A camera lens looks down through a round port, and its height is adjusted by hand. Your part goes on the front of the lens and keeps room light out of the port, also after the lens has been raised 5 mm.

Datum: the optical axis and the top of the plate around the port. The port is 58 mm across. On the plate lies a soft foam pad, 3 mm thick, with a 54 mm bore; at the normal setting your part squeezes it to 2 mm. The lens offers a female M55 × 0.75 thread, 3.8 mm deep, whose mouth is then 4 mm up. From there the lens can also be pushed 0.5 mm down. An upright wall stands 47 mm behind the axis. A turning filter lies 14 mm below datum, with a 46 mm clear opening that must stay the narrowest point in the view. No loads beyond hand tightening. Make 300 a year.

Every surface is round about one axis, so it is turned, in 6061-T6, and anodised black against reflections.

- **Disc:** 86 mm across and 2 mm thick. It presses on the pad well outside the 58 mm port and clears the upright by 4 mm.
- **Tube below:** 56 mm outside. That stretches the pad's 54 mm bore by 1 mm all round and leaves 1 mm to the port's edge. It is 10 mm long and starts 2 mm above the plate, so it reaches 8 mm below the pad. The lens can rise 8 mm before the tube begins to leave the foam. The filter is 6 mm away, and still 5.5 mm with the lens pushed right down.
- **Thread above:** M55 × 0.75, 3.5 mm long, so the disc seats before the thread bottoms. A relief groove at its root lets it screw home.

The bore is 50 mm right through, wider than the filter's 46 mm. The tube's wall is 3 mm, and 1.9 mm remains under the groove.

The part in OpenSCAD (millimetres):

```openscad
// Light shield. z = 0 is the underside of the disc, 2 mm above the top of the plate at the normal setting; +z points up to the lens.

$fn = 180;

SHIELD_D = 86;
SHIELD_T = 2;
SNOUT_D = 56;
SNOUT_L = 10;
SHIELD_BORE = 50;
LENS_THREAD = 55;
LENS_THREAD_L = 3.5;
CHAMFER = 0.5;
RELIEF = 1.2;
RELIEF_D = LENS_THREAD - 1.2;

TOP = SHIELD_T + LENS_THREAD_L;

rotate_extrude()
    polygon([
        // snout
        [SHIELD_BORE / 2, -SNOUT_L],
        [SNOUT_D / 2 - CHAMFER, -SNOUT_L],
        [SNOUT_D / 2, -SNOUT_L + CHAMFER],
        [SNOUT_D / 2, 0],
        // shield
        [SHIELD_D / 2, 0],
        [SHIELD_D / 2, SHIELD_T],
        // thread relief
        [RELIEF_D / 2, SHIELD_T],
        [RELIEF_D / 2, SHIELD_T + RELIEF],
        // M55 x 0.75 filter thread
        [LENS_THREAD / 2, SHIELD_T + RELIEF],
        [LENS_THREAD / 2, TOP - CHAMFER],
        [LENS_THREAD / 2 - CHAMFER, TOP],
        [SHIELD_BORE / 2, TOP]
    ]);
```
